This is the front shell of a talking robot's head. It carries the face and closes on a rear shell.

Heights are from the floor, depths forward from the seam, widths from the centreline.

- Rear shell: outline 76.8 mm wide, from 87.8 to 154 mm high; its screws arrive at (±16, 147) and (±24, 95).
- Face frame: 57.4 x 45.4 mm, from 97.3 to 142.7 mm high. The face stack is fixed at depth 12.5 mm, at (±7.5, 145.2) and (±12, 95).
- Shared with the rear shell: two 28 mm ears at height 119.6, each with a flange 30.6 mm across and 1.5 mm thick; two antennae with a 4.4 mm waist; a neck with a 14 mm journal and a friction ring.
- A talk button and its board slide into the rear shell from the seam, from 144 mm high up to the crown, and must not slide back.
- No deeper than 35 mm. 20 N push on an ear.
- 50,000 a year.

Everything here faces either forward or the seam, so one ABS moulding drawn fore and aft makes it without slides. The shell is cut from a dome 30 mm deep with 1.8 mm walls, which leaves the seam with at least 1.5 degrees of draft. The face opening takes off the front of the dome, so the moulding itself is about 24 mm deep, or 25 mm with its lip.

Ears, antennae and neck lie in half seats cut into ribs at the seam. The rear shell completes the seats, so these five pieces need no fastening of their own.

The four rear screws and the four face screws are 2 mm tapping screws, in 4.6 mm bosses with 1.6 mm pilot holes. A lip 1.1 mm high and about 0.8 mm thick, over the crown and along the jaw, keeps the two shells in line. A 1.2 mm rib in the middle of the crown stands in front of the talk button and its board and shuts them in.

Four shallow grooves, 0.25 mm deep, break up the outside.

The model, in CadQuery:

```python
"""Helmet front."""

import math
import cadquery as cq

WALL = 1.8
RIB = 1.2
CORE_DRAFT = 0.7
BOSS_D = 4.6
PILOT_D = 1.6
PLAY = 0.1
LEAD_IN = 0.4  # at the mouth of a seat
CORD, BULGE = 1.5, 0.35
NECK_ROOM = CORD - 0.25
HEAD_Z = 119
HELMET = [(0, 154), (16.3, 151), (28, 143.5), (35, 133), (38.4, 117), (37.2, 104), (31, 94), (17, 88.9), (0, 87.8)]
HELMET_FRONT = (HELMET, HEAD_Z, 30, 2.4)
BEZEL = [(0, 142.7), (12.2, 141.5), (21.7, 138.8), (25.8, 135.8), (28, 130.4), (28.7, 120.7), (27.8, 109.3), (26, 103.1), (22.2, 99), (14, 97.6), (0, 97.3)]
THROAT = [(0, 87.3), (10.6, 87.85), (13.5, 91.5), (0, 91.5)]  # the low rim that keeps the chin level round the neck
PANEL_LINES, LINE_W, LINE_DEEP = [((19.6, 137), (22.6, 151)), ((21.6, 101), (26.3, 88))], 0.45, 0.25
FACE_SEAT = 12.5
FACE_SCREWS = [(7.5, 145.2), (12, 95)]
HELMET_SCREWS, LIP_H, LIP_INSET = [(16, 147), (24, 95)], 1.1, 1.0
EAR_Z = 119.6
EAR_ROOT_X = 36.3
EAR_LEAN = 5.3
EAR_R = 14
EAR_SUNK = 5.2
EAR_FLANGE_R = 15.3
EAR_FLANGE_T = 1.5
EAR_LUG_R = 16.3
EAR_LUG_W = 4
ANTENNA_AT = (28, 0, 156.1)
ANTENNA_LEAN = 16
ANTENNA_COLLAR = 3.3
ANTENNA_WAIST, ANTENNA_GROOVE, ANTENNA_FOOT = 2.2, (12.4, 14.2), 16.7
BUTTON_BOARD_Z = 144.2
RAIL_X = (5.8, 8.5)
NECK_R, NECK_Z = 9.3, (84, 89.2)
NECK_JOURNAL = 7
NECK_FLANGE_Z = (91.9, 93.9)
NECK_CONE = 3
OUTWARD = cq.Location((0, 0, 0), (0, 1, 0), 90)  # turns +z to +x
ANTENNA = cq.Location(ANTENNA_AT, (0, 1, 0), ANTENNA_LEAN)
EAR = cq.Location((0, 0, EAR_Z))
EAR_RIM = cq.Location((EAR_ROOT_X - EAR_SUNK, 0, EAR_Z), (0, 1, 0), -EAR_LEAN)


def both(*solids):
    return [s for solid in solids for s in (solid, solid.mirror("YZ"))]


def pairs(places):
    return [(side * x, z) for x, z in places for side in (1, -1)]


def rib(x0, x1, z0, z1, near, far, draft=CORE_DRAFT):
    """A block drawn out from depth near to far, widening by the draft."""
    grown = 2 * (far - near) * math.tan(math.radians(draft))
    return (
        cq.Workplane("XZ", origin=((x0 + x1) / 2, -near, (z0 + z1) / 2))
        .rect(x1 - x0, z1 - z0)
        .workplane(offset=far - near)
        .rect(x1 - x0 + grown, z1 - z0 + grown)
        .loft(ruled=True)
        .val()
    )


def turned(*profile):
    """A body of revolution about z, from (radius, z) points that start and end on the axis."""
    return cq.Workplane("XZ").polyline(profile).close().revolve(360, (0, 0, 0), (0, 1, 0)).val()


def rod(r, z0, z1):
    return cq.Solid.makeCylinder(r, z1 - z0, cq.Vector(0, 0, z0))


def mouth(x0, x1, z0, z1):
    """The lead-in of a half seat, where it opens on the seam."""
    return rib(x0 - LEAD_IN, x1 + LEAD_IN, z0 - LEAD_IN, z1 + LEAD_IN, 0, 0.9, -35)


def layer(z0, z1):
    """What lies between two heights at the neck's journal. Its faces are flat cones, for a mould that parts on the axis."""
    slope = math.tan(math.radians(NECK_CONE))
    inner, outer = NECK_JOURNAL * slope, (12 - NECK_JOURNAL) * slope
    return turned((0, z0 - inner), (12, z0 + outer), (12, z1 - outer), (0, z1 + inner))


def marks(half, inset):
    """Forty points with their headings round a symmetric outline, set in by inset."""
    side = cq.Edge.makeSpline([cq.Vector(x, 0, z) for x, z in half], tangents=[cq.Vector(1, 0, 0), cq.Vector(-1, 0, 0)])
    right = [(side.positionAt(k / 20), side.tangentAt(k / 20)) for k in range(21)]
    right = [(p + cq.Vector(t.z, 0, -t.x) * inset, t) for p, t in right]
    return right + [(cq.Vector(-p.x, 0, p.z), cq.Vector(t.x, 0, -t.z)) for p, t in right[-2:0:-1]]


def loop(points, depth, start, size=1.0, pole=0.0):
    points = points[start:] + points[:start + 1]
    places = [cq.Vector(p.x * size, -depth, pole + (p.z - pole) * size) for p, _ in points]
    return cq.Wire.assembleEdges([
        cq.Edge.makeSpline(places[k:k + 21], tangents=[points[k][1], points[k + 20][1]], parameters=[float(i) for i in range(21)])
        for k in (0, 20)
    ])


def sleeve(half, near, far, inset, draft=0.0):
    """An outline drawn out from depth near to far; it is set in by inset at near, and widens by the draft."""
    end = inset - (far - near) * math.tan(math.radians(draft))
    return cq.Solid.makeLoft([loop(marks(half, inset), near, 9), loop(marks(half, end), far, 9)], True)


def dome(shape, inset=0.0):
    """Half of a rounded body: its outline at the seam, drawn in to a pole. It leaves the seam with 1.5 degrees of draft or more."""
    half, pole, depth, full = shape
    points, sections = marks(half, inset), []
    for k in range(11):
        c, s = math.cos(math.radians(8.7 * k)), math.sin(math.radians(8.7 * k))
        reach = (c ** full + s ** full) ** (-1 / full)
        sections.append(loop(points, (depth - inset) * reach * s, 0, reach * c * (1 - 0.03 * reach * s), pole))
    return cq.Solid.makeLoft(sections)


def seam_lip(half, zones, near, far):
    """The step in a seam, over these stretches of it: (x0, x1, z0, z1) on the left side."""
    lip = sleeve(half, near, far, LIP_INSET, 3).cut(sleeve(half, near - 1, far + 1, WALL - 0.03))
    return [lip.intersect(zone) for zone in both(*(rib(*zone, -3, 3, 0) for zone in zones))]


def screw_boss(x, z, near, far):
    grown = (far - near) * math.tan(math.radians(CORE_DRAFT))
    start = cq.Plane(origin=(x, -near, z), xDir=(0.6, 0, 0.8), normal=(0, -1, 0))
    return cq.Solid.makeCone(BOSS_D / 2, BOSS_D / 2 + grown, far - near).moved(cq.Location(start))


def pilot(x, z, near, length):
    """A tapping screw's hole, with its lead-in."""
    hole = turned((0, -0.1), (PILOT_D / 2 + 0.35, -0.1), (PILOT_D / 2, 0.35), (PILOT_D / 2 - 0.07, length), (0, length))
    return hole.moved(cq.Location((x, -near, z), (1, 0, 0), 90))


def ear_seat():
    """The ear's hole, and the slot of its flange: it narrows from the seam, and pinches the flange fore and aft."""
    slot = rod(EAR_FLANGE_R + 0.05, -1, 3).moved(OUTWARD).intersect(rib(-PLAY, EAR_FLANGE_T + PLAY, -20, 20, 0, 17, -0.5))
    key = rib(-PLAY, EAR_FLANGE_T + PLAY, -EAR_LUG_R - PLAY, -EAR_R, 0, EAR_LUG_W / 2 + PLAY, -0.5)
    hole = rod(EAR_R + 0.2, 27, 45).moved(EAR * OUTWARD).intersect(rib(EAR_FLANGE_T / 2, 20, -20, 20, -20, 20, 0).moved(EAR_RIM))
    recess = rod(EAR_R - 1.4, -3, 1).moved(OUTWARD)
    lead_in = mouth(-PLAY, EAR_FLANGE_T + PLAY, -EAR_FLANGE_R, EAR_FLANGE_R)
    return [hole, *(s.moved(EAR_RIM) for s in (slot, key, recess, lead_in))]


def ear_ribs():
    """The wall that the ear's flange bears on when it is pushed in, and the ribs that hold the flange to it."""
    wall = rib(-RIB - PLAY, 0.2, -EAR_R - 3.6, EAR_R + 3, 0, 24, 0.5)
    heights = ((-EAR_R - 3.6, 0.6 - EAR_R), (-6.6, -5.4), (5.4, 6.6), (EAR_R - 0.6, EAR_R + 3))
    return [s.moved(EAR_RIM) for s in (wall, *(rib(0, 9, z0, z1, 0, 24, 0.5) for z0, z1 in heights))]


def helmet_seats():
    """What the seam takes hold of: the ears, the antennae and the neck."""
    top, bottom = ANTENNA_GROOVE
    collar = ANTENNA_COLLAR + 0.05
    antenna = turned(
        (0, -7), (collar, -7), (collar, -top), (ANTENNA_WAIST, -top), (ANTENNA_WAIST, -bottom),
        (collar + PLAY, -bottom), (collar + PLAY, -ANTENNA_FOOT - 0.3), (0, -ANTENNA_FOOT - 0.3),
    )
    r, floor = NECK_JOURNAL + NECK_ROOM, NECK_FLANGE_Z[0] - CORD - BULGE
    neck = rod(NECK_R + 0.15, 87, 90).intersect(layer(79, NECK_Z[1]))
    neck = neck.fuse(rod(NECK_JOURNAL + PLAY, 88, 95), rod(r, 89, 96).intersect(layer(floor, 95)))
    return [*both(antenna.moved(ANTENNA), *ear_seat()), neck, mouth(-r, r, floor + LEAD_IN - PLAY, NECK_FLANGE_Z[1])]


def helmet_ribs():
    antenna = rib(-7.2, 4.8, -ANTENNA_GROOVE[1] + PLAY, -8, 0, 22).moved(ANTENNA)
    return [rib(-11.5, 11.5, 86, NECK_FLANGE_Z[0] - PLAY, 0, 20), *both(antenna, *ear_ribs())]


def helmet_lip(near, far):
    """Over the crown and along the jaw."""
    return seam_lip(HELMET, [(RAIL_X[1] + 1, 18, 140, 160), (13, 40, 85, 100.5)], near, far)


def helmet_wall(shape):
    throat = turned(*THROAT).intersect(rib(-20, 20, 80, 95, 0, 20, 0))
    return dome(shape).fuse(throat).cut(dome(shape, WALL)).clean()


def panel_lines():
    lines = []
    for (x0, z0), (x1, z1) in PANEL_LINES:
        strip = (
            cq.Workplane("XZ", origin=(0, 1, 0))
            .polyline([(x0, z0), (x0 + LINE_W, z0), (x1 + LINE_W, z1), (x1, z1)])
            .close()
            .extrude(31)
            .val()
        )
        lines += both(strip.cut(dome(HELMET_FRONT, LINE_DEEP)))
    return lines


inside = helmet_ribs()
inside += [screw_boss(x, z, 0, 22) for x, z in pairs(HELMET_SCREWS)]
inside.append(rib(-RIB / 2, RIB / 2, BUTTON_BOARD_Z - 0.3, 156, 0, 22, 0.5))  # keeps the button and its board in their grooves
inside += [screw_boss(x, z, FACE_SEAT, 26) for x, z in pairs(FACE_SCREWS)]

shell = inside[0].fuse(*inside[1:]).clean()
shell = shell.intersect(dome(HELMET_FRONT, WALL / 2)).clean()
shell = shell.fuse(helmet_wall(HELMET_FRONT)).clean()
shell = shell.cut(*panel_lines()).clean()
shell = shell.cut(sleeve(BEZEL, 13, 32, -0.27, -CORE_DRAFT)).clean()
shell = shell.cut(*helmet_seats()).clean()
shell = shell.fuse(*helmet_lip(-LIP_H, 0)).clean()
pilots = [pilot(x, z, 0, 7) for x, z in pairs(HELMET_SCREWS)] + [pilot(x, z, FACE_SEAT, 5) for x, z in pairs(FACE_SCREWS)]
shell = shell.cut(*pilots).clean()

result = cq.Workplane(obj=shell)
```
